This double gear takes the third-fastest turn in a small servo's reduction and spins freely on a 1.2 mm steel shaft, above a fixed 3 mm pad from which heights are measured. A pin axis 5.6 mm away carries both its neighbours: a ten-tooth pinion (module 0.207, 25 degrees, shift +0.35, tip radius 1.30 mm) reaching up to 1.45 mm drives it with up to 2.6 N, and it drives a 27-tooth wheel (module 0.311, 25 degrees, shift -0.4, tip radius 4.40 mm), lying from 1.45 to 3.35, with up to 7.6 N. Fixed corners beside it stand 4.85 mm from the shaft axis and the output gear turns on the same shaft from 3.7 up; the gear runs greased in dry or damp air, and the yearly need is 100,000.

With 7.6 N on the upper teeth, root stress is about 7.6 / (1.9 x 0.311 x 0.3) = 43 MPa, using a form factor of 0.3. Nylon in damp air yields at about 45, which leaves almost nothing over. Acetal yields near 65 and hardly swells, so the gear is moulded in acetal.

The centres give 44 teeth below and nine above. The large wheel is 9.44 mm across and clears the fixed corners by 0.13 mm; at 1.1 mm thick it stays 0.35 mm under the neighbouring wheel. The nine-tooth part brings the height to 3.55 mm, leaving 0.15 mm of float below the output gear, so the two never clamp each other.

A 1.23 mm bore gives 0.03 mm of running play and leaves 0.53 mm of rim under the small teeth. The tooth ends are chamfered because the next wheel is dropped over them blind.

The model, in CadQuery:

```python
"""Second gear."""

from math import atan, cos, pi, radians, sin, sqrt, tan
import cadquery as cq

LEAD_IN = 0.3
DECK_TOP = 9.5
PAD_H = 0.2
PIN_Y = -5.6                                # the neighbours' pin axis, from the shaft axis
TEETH = [(9, 48), (10, 44), (9, 27), (7, 22)]  # pinion and wheel, from the motor on
MOTOR_MODULE = 0.18
MODULES = [MOTOR_MODULE] + [2 * -PIN_Y / sum(pair) for pair in TEETH[1:]]
BACKLASH, TIP_CLEARANCE, CENTRE_TOLERANCE = 0.03, 0.05, 0.03
PRESSURE_ANGLES = [20, 25, 25, 25]
SHIFTS = [0.5, 0.35, 0.4, 0.2]              # of the pinion, in modules; the wheel has the opposite
ADDENDA = [(0.85, 1.2), (0.9, 1.1), (0.9, 1.05), (0.95, 0.9)]  # pinion and wheel, in modules
WHEEL_T = [0.6, 1.1, 1.9, 4]                # face widths
WHEEL_GAP, END_FLOAT = 0.35, 0.15           # between two wheels, and over the hubs of the second and third gears
WHEEL_Z = [DECK_TOP + PAD_H + sum(WHEEL_T[:k]) + k * WHEEL_GAP for k in range(4)]
WHEELS_TOP = WHEEL_Z[3] + WHEEL_T[3]
GEAR_TOP = [WHEEL_Z[2], WHEEL_Z[3] - END_FLOAT, WHEELS_TOP]
GATE_R, GATES, DIMPLE_D, DIMPLE_DEPTH = 2.3, 3, 1, 0.15  # the gates' stubs lie in dimples, clear of the thrust faces
SHAFT_D = 1.2
BORE_PLAY = 0.03


def involute(stage, pinion, z):
    """The pinion or the wheel of a stage, with a tooth on +x. The flank ends where the mate's tip leaves it, in a full-round root."""
    m, alpha, own = MODULES[stage], radians(PRESSURE_ANGLES[stage]), 0 if pinion else 1
    shifts, centres, teeth = (SHIFTS[stage], -SHIFTS[stage]), m * sum(TEETH[stage]) / 2, TEETH[stage][own]
    base_r, mate_base_r = (m * TEETH[stage][k] / 2 * cos(alpha) for k in (own, 1 - own))
    tip_r, mate_tip_r = (m * (TEETH[stage][k] / 2 + shifts[k] + ADDENDA[stage][k]) for k in (own, 1 - own))
    half = (pi / 2 + 2 * shifts[own] * tan(alpha) - BACKLASH / m / 2) / teeth + tan(alpha) - alpha
    action = sqrt((centres - CENTRE_TOLERANCE) ** 2 - (base_r + mate_base_r) ** 2)
    first, last = max(action - sqrt(mate_tip_r ** 2 - mate_base_r ** 2), 0) / base_r, sqrt(tip_r ** 2 - base_r ** 2) / base_r
    rolls = [first + (last - first) * (k / 5) ** 0.7 for k in range(6)]
    flank = [(base_r / cos(atan(t)), half - t + atan(t)) for t in rolls]
    step = 2 * pi / teeth
    slope = step / 2 - half + first
    root_r = min(base_r * (1 / cos(slope) - tan(slope) + first), centres - mate_tip_r - TIP_CLEARANCE)

    def at(r, angle):
        return r * cos(angle), r * sin(angle)

    plan = cq.Workplane("XY", origin=(0, 0, z)).moveTo(*at(flank[0][0], -flank[0][1]))
    for middle in (k * step for k in range(teeth)):
        rising, falling = [at(r, middle - a) for r, a in flank], [at(r, middle + a) for r, a in flank[::-1]]
        plan = (
            plan.spline(rising[1:], includeCurrent=True)
            .threePointArc(at(tip_r, middle), falling[0])
            .spline(falling[1:], includeCurrent=True)
            .threePointArc(at(root_r, middle + step / 2), at(flank[0][0], middle + step - flank[0][1]))
        )
    return plan.close()


def pinion_teeth(stage, z, top):
    """A pinion from z to top, with the ends of its teeth chamfered for the wheel that is lowered over them."""
    tip_r = MODULES[stage] * (TEETH[stage][0] / 2 + SHIFTS[stage] + ADDENDA[stage][0])
    chamfer = (
        cq.Workplane("XZ")
        .polyline([(tip_r - LEAD_IN, top), (tip_r + LEAD_IN, top - 2 * LEAD_IN), (tip_r + LEAD_IN, top)])
        .close()
        .revolve(360, (0, 0, 0), (0, 1, 0))
    )
    return involute(stage, True, z).extrude(top - z).cut(chamfer)


stage = 1
shaft_d = SHAFT_D

height, bore_r = GEAR_TOP[stage] - WHEEL_Z[stage], (shaft_d + BORE_PLAY) / 2
dimples = (
    cq.Workplane("XY")
    .polarArray(GATE_R, 0, 360, GATES)
    .eachpoint(cq.Solid.makeCone(DIMPLE_D / 2 + DIMPLE_DEPTH, DIMPLE_D / 2, DIMPLE_DEPTH))
)
gear = (
    involute(stage, False, 0)
    .extrude(WHEEL_T[stage])
    .union(pinion_teeth(stage + 1, WHEEL_T[stage], height))
    .cut(dimples)
    .faces("<Z")
    .workplane(origin=(0, 0, 0))
    .cskHole(2 * bore_r, 2 * (bore_r + LEAD_IN * tan(radians(35))), 70)
)

result = gear
```
